This nut closes the weather seal at the cable end of a gland. It is worked with a 24 mm spanner at up to 15 N m, which can bring 4.8 kN.

Positions are from the sleeve's end face, plus toward the cable, with the seal just touched.
- Sleeve: M21 x 1 outside thread from -8 to 0, with a 19.2 mm neck behind it.
- Outer seal: rubber, 21 mm across, from 0 to +7. It is folded in through the nut's thread and must then stay in the nut.
- Thrust ring: 19.8 mm across, +7 to +8.6. It needs centring.
- Skid washer: 19.8 mm across, +8.6 to +8.9. The nut pushes on it.
- Cable: outer sheath up to 14.8 mm, soft.

The nut then travels up to 3 mm toward the sleeve, and should engage about five turns throughout. No more than 30 mm across. It stands outdoors; 20,000 are needed each year.

The inside follows the stack. First comes 5.5 mm of M21 x 1 thread, which engages 5 mm at the start, chamfer included, and its full length after 3 mm. Behind it is a smooth 21.2 mm chamber: as the nut tightens, the seal lies there clear of the thread, whose crests keep it in. A slope then leads to a 20 mm pocket that centres thrust ring and washer.

A 1.6 mm flange pushes the washer. Its hole is 15 mm with a 0.3 mm chamfer outside, to spare the sheath.

The loaded wall is thinnest round the chamber. A 23 mm barrel would leave 0.9 mm there, or 62 mm². At 4.8 kN that is 77 MPa lengthwise, low for brass. But the squeezed rubber also presses outward: 4.8 kN over its 176 mm² is 27 MPa, which in a plain tube with this wall makes about 320 MPa of hoop stress, too much for free-cutting brass. The hexagon and the thread's end would support that wall only in part, and the nut could bulge at full torque. So the barrel is 26 mm, as wide as the corners: the wall is 2.4 mm and the hoop stress about 120 MPa. Over the chamber's last 1.4 mm the flats still leave only 1.4 mm of wall, which alone would see about 205 MPa, but the thicker barrel beside it shares the load: averaged over the chamber's 5.9 mm, the stress at the flats is about 130 MPa, which half-hard brass bears. Lengthwise, the 138 mm² left at the flats sees 35 MPa. There is no end stop, because the cable's size decides where tightening ends.

It is turned from both ends out of half-hard round bar, the 24 mm flats milled, then tumbled and nickel-plated. Turning the corners to 26 mm saves bar.

The model, in CadQuery:

```python
"""Nut; z = 0 is its mouth and z points toward the cable.

With the seal just touched, the mouth is at -5 from the sleeve's end face.
"""

from math import cos, radians, tan
import cadquery as cq

FLATS = 24  # spanner size, ISO 272
CORNERS_D = 26  # the hexagon's corners are turned off, level with the barrel, which the squeezed rubber presses outward
HEX_SLOPE = tan(radians(30))
EDGE = 0.3
CABLE_BORE = 15  # slides over the outer sheath
NUT_THREAD_D = 21
NUT_BARREL_L, NUT_L, NUT_FACE_D, FLANGE_T = 10, 15.5, 22, 1.6
NUT_THREAD_L = 5.5
CHAMBER_D, CHAMBER_END = 21.2, 11.4  # smooth and greased, for the outer seal
NUT_BORE, POCKET_START = 20, 12  # centres thrust ring and washer


def rise(wide, narrow, slope):
    """The length of a slope between two diameters."""
    return (wide - narrow) / 2 * slope


def profile(*points):
    """A half section through (diameter, z) points, closed along the axis."""
    half = [(0, points[0][1]), *[(d / 2, z) for d, z in points], (0, points[-1][1])]
    return cq.Workplane("XZ").polyline(half).close()


# Hexagon and barrel, turned to one diameter
turned = profile(
    (CORNERS_D - 2 * EDGE, 0),
    (CORNERS_D, EDGE),
    (CORNERS_D, NUT_L - rise(CORNERS_D, NUT_FACE_D, HEX_SLOPE)),
    (NUT_FACE_D, NUT_L),
).revolve(360, (0, 0), (0, 1))
nut = (
    cq.Workplane("XY", origin=(0, 0, NUT_BARREL_L))
    .polygon(6, FLATS / cos(radians(30)))
    .extrude(NUT_L - NUT_BARREL_L)
    .union(cq.Workplane("XY").circle(CORNERS_D).extrude(NUT_BARREL_L))  # oversize, for turning
    .intersect(turned)
)

# Inside thread, the seal's chamber and the thrust ring's pocket
inside = profile(
    (NUT_THREAD_D, 0),
    (NUT_THREAD_D, NUT_THREAD_L),
    (CHAMBER_D, NUT_THREAD_L),
    (CHAMBER_D, CHAMBER_END),
    (NUT_BORE, POCKET_START),
    (NUT_BORE, NUT_L - FLANGE_T),
).revolve(360, (0, 0), (0, 1))
nut = (
    nut.cut(inside)
    .faces(">Z").workplane(origin=(0, 0, NUT_L)).hole(CABLE_BORE)
    .faces(">Z").edges(cq.selectors.RadiusNthSelector(0)).chamfer(EDGE)
)

result = nut
```
